- Base of a stackable home battery for garages, cellars and sheltered outdoor spots. It passes the weight of up to eight modules and a control unit, 3,130 N, to four corner feet.
- Datum: centre of the top face; x right, y rearward, mm.
- Modules measure 732 x 372 in plan, corners R10. Their weight arrives along the front and rear edges, over a length of 662, on rims 9 wide.
- Posts with 12.8 collars stand through the top at (±345.5, ±118).
- A connector, 28 x 100 with corners R6 and a 0.7 root fillet, rises through the top at (-256, 60).
- M4 studs hang at (-256, -5), (-256, 125), (-206, 72), (-240, -28) and (-240, 148). The one at (-206, 72) clamps a copper strap, 12 wide, against the underside of the top; it earths the tray.
- Foot bosses, 32 across and 24 high, touch both walls in each corner, level with the lower edge. Their sleeves, 58.48 long, must retract fully.
- People carry it by the lower edge.
- 20,000 a year.

The tray has to bring 3,130 N from two long edges to four corners. I draw it in one piece from 1.52 mm DC01 steel and powder coat it; 20,000 a year pay for the draw tools, and the corners need no welding. The coat must be masked off the threads of all five studs, because they take nuts, and off a 20 mm circle round the earth stud at (-206, 72) on the underside, because the strap needs bare metal.

The feet set the depth: a 58.48 mm sleeve under a 1.52 mm top makes 60 mm. The walls are also the beams. Each long one takes 1,565 N between feet 697 mm apart: 782 N x (348 - 165) mm = 143 N m. In a bare strip of 60 x 1.52 mm that is 157 MPa, and the top joined to it lowers this.

The top edge has a radius of 4.6 mm, which leaves the modules' 9 mm rims 4.4 mm of flat to stand on. The connector's window has 0.7 mm of play, enough for the root fillet. The 13 mm post holes centre the collars within 0.1 mm. The lower rim's edges are coined by 0.3 mm, because hands carry the base there.

The part in OpenSCAD (millimetres):

```openscad
// Base tray.

$fn = 96;

WIDTH = 732;
DEPTH = 372;
CORNER_R = 10;
BASE_H = 60;
THICK = 1.52;
RIM_BREAK = 0.3;  // coined on the rim that the base is carried by
COVER_DEPTH = 35;
BOX_X = WIDTH / 2 - COVER_DEPTH;
RAIL_W = 29;
POST_HOLE = 13;
RIGHT_SCREW_Y = 118;
POSTS = [for (a = [1, -1], b = [-1, 1]) [a * (BOX_X + RAIL_W / 2), b * RIGHT_SCREW_Y]];
CONNECTOR_X = -256;  // off centre: a tier turned round does not seat
CONNECTOR_Y = 60;
EARTH_Y = 12;
NOSE_W = 28;
NOSE_L = 100;
NOSE_R = 6;
NOSE_PLAY = 0.7;
FLANGE_HOLE_Y = 65;
TRAY_EDGE_R = 4.6;  // the draw's punch radius and one gauge
CUP_X = 16;
CUP_EAR_Y = 88;
EARTH_STRAP_L = 50;
eps = 0.01;

function pair(x = 0, y = 0, about = [0, 0]) = [about - [x, y], about + [x, y]];

CONNECTOR = [CONNECTOR_X, CONNECTOR_Y];
FLANGE_HOLES = pair(y = FLANGE_HOLE_Y, about = CONNECTOR);
CUP_STUDS = pair(y = CUP_EAR_Y, about = [CONNECTOR_X + CUP_X, CONNECTOR_Y]);
STRAP_STUD = [CONNECTOR_X + EARTH_STRAP_L, CONNECTOR_Y + EARTH_Y];
BASE_STUDS = concat(FLANGE_HOLES, [STRAP_STUD], CUP_STUDS);

// Punches through a sheet that lies on the XY plane.
module holes(d, points, reach = 10) {
    for (p = points)
        translate(p)
            cylinder(d = d, h = 2 * reach, center = true);
}

// The opening in a sheet through which the socket's nose passes.
module nose_window(play, at = CONNECTOR) {
    translate(at)
        linear_extrude(height = 20, center = true)
            offset(r = NOSE_R + play)
                square([NOSE_W - 2 * NOSE_R, NOSE_L - 2 * NOSE_R], center = true);
}

// Spans the tray between copies of a round corner.
module span_corners() {
    hull()
        for (x = [-1, 1], y = [-1, 1])
            translate([x * (WIDTH / 2 - CORNER_R), y * (DEPTH / 2 - CORNER_R), 0])
                children();
}

// A round corner with its top edge rounded by edge_r.
module corner(r, edge_r, z0, z1) {
    rotate_extrude()
        polygon(concat(
            [[0, z0], [r, z0]],
            [for (i = [0 : 24])
                [r - edge_r + edge_r * cos(i * 90 / 24),
                 z1 - edge_r + edge_r * sin(i * 90 / 24)]],
            [[0, z1]]
        ));
}

module outside() {
    span_corners() {
        corner(CORNER_R, TRAY_EDGE_R, -BASE_H + RIM_BREAK, 0);
        translate([0, 0, -BASE_H])
            cylinder(r1 = CORNER_R - RIM_BREAK, r2 = CORNER_R, h = RIM_BREAK);
    }
}

module inside() {
    r = CORNER_R - THICK;
    span_corners()
        corner(r, TRAY_EDGE_R - THICK, -BASE_H - eps, -THICK);
    // the rim's inner chamfer
    span_corners()
        translate([0, 0, -BASE_H - eps])
            cylinder(r1 = r + RIM_BREAK + eps, r2 = r, h = RIM_BREAK + eps);
}

difference() {
    outside();
    inside();
    nose_window(NOSE_PLAY);
    holes(POST_HOLE, POSTS);
    holes(4, BASE_STUDS);
}
```
